- Houses the battery of a launch platform, in salt spray, on top of its tower. 5 a year.
- Inside: a battery 300 × 170 × 120 mm, 8.8 kg, with poles 8 mm higher, and a fuse block 80 × 24 × 30 mm. Six M4 bushes, welded to the floor as separate pieces, take the screws of the battery's clamp (four) and of the fuse block (two).
- Datum: the middle of the box's underside. It rests on two beams 40 mm wide, centred 180 mm fore and aft. Four M6 screws come up through them, 344 × 240 mm apart, into pillars 20 mm thick that also hold the lid.
- An isolator and a charging socket, both for 22 mm holes, must be reached from the front. They go 40 mm deep; the isolator's body is 44 mm across.
- Two leads leave through M16 glands, and an M12 vent is needed.
- Room: 370 mm across, 320 mm high with its lid.

A moulded or drawn box is out of the question for five a year. I fold a tray from one laser-cut blank of 2 mm aluminium, 400 × 300 × 143 mm outside. Only the four upright corners are left to seal. The pole tops stand at 130 mm, 13 mm under the rim.

The glands and the vent go through the floor, where spray does not lie on them, and between the beams. They sit in a row 118 mm to one side of the middle. With the battery moved 20 mm the other way, a strip about 80 mm wide is free for them and the fuse block.

The front wall has two 22.3 mm holes, 70 mm up and 90 mm apart, so the isolator's body clears the socket. The battery sits 15 mm aft of the middle, which leaves 63 mm behind this wall. Four 6.6 mm holes take the mounting screws.

The model, in CadQuery:

```python
"""Battery box."""

import cadquery as cq

SIDES = (-1, 1)  # port, starboard
CLEAR = {3: 3.4, 4: 4.5, 5: 5.5, 6: 6.6, 8: 9, 10: 11}
BOX_L = 400
BOX_W = 300
BOX_H = 143
BOX_T = 2
BOX_R = 2
PILLARS = (344, 240)
PILLAR_XYS = [(sx * PILLARS[0] / 2, sy * PILLARS[1] / 2) for sx in SIDES for sy in SIDES]
BATTERY_GLANDS, VENT_XYS = [(-40, -118), (0, -118)], [(-10, -118), (100, -118)]
ISOLATOR_AT = (-50, 70)
CHARGER_AT = (40, 70)
PANEL_HOLE = 22


def channel(length, width):
    """The floor with the two walls that run along x, bent up from it."""
    bend = BOX_T + BOX_R
    outside = (
        cq.Workplane("XY")
        .box(length - 2 * bend, width, BOX_H, centered=(True, True, False))
        .edges("|X and <Z")
        .fillet(bend)
    )
    inside = (
        cq.Workplane("XY", origin=(0, 0, BOX_T))
        .box(length, width - 2 * BOX_T, BOX_H, centered=(True, True, False))
        .edges("|X and <Z")
        .fillet(BOX_R)
    )
    # above the bends the walls reach almost to the corners
    walls = (
        cq.Workplane("XY", origin=(0, 0, bend))
        .pushPoints([(0, s * (width - BOX_T) / 2) for s in SIDES])
        .rect(length - 2 * BOX_T - 0.6, BOX_T)
        .extrude(BOX_H - bend)
    )
    return outside.cut(inside).union(walls)


def battery_box(floor_holes, wall_holes):
    """A tray whose four corners are sealed after folding; threaded bushes, not drawn here, are welded to its floor. Holes are (x, y, d) in the floor and (y, z) in the forward wall."""
    box = channel(BOX_L, BOX_W).union(
        channel(BOX_W, BOX_L).rotate((0, 0, 0), (0, 0, 1), 90)
    )
    for hx, hy, d in [*floor_holes, *[(*xy, CLEAR[6]) for xy in PILLAR_XYS]]:
        box = box.cut(cq.Workplane("XY").center(hx, hy).circle(d / 2).extrude(BOX_T))
    return box.cut(
        cq.Workplane("YZ", origin=(-BOX_L / 2, 0, 0))
        .pushPoints(wall_holes)
        .circle((PANEL_HOLE + 0.3) / 2)
        .extrude(BOX_T)
    )


result = battery_box(
    [*[(*xy, 16.2) for xy in BATTERY_GLANDS], (*VENT_XYS[1], 12.2)],
    [ISOLATOR_AT, CHARGER_AT],
)
```
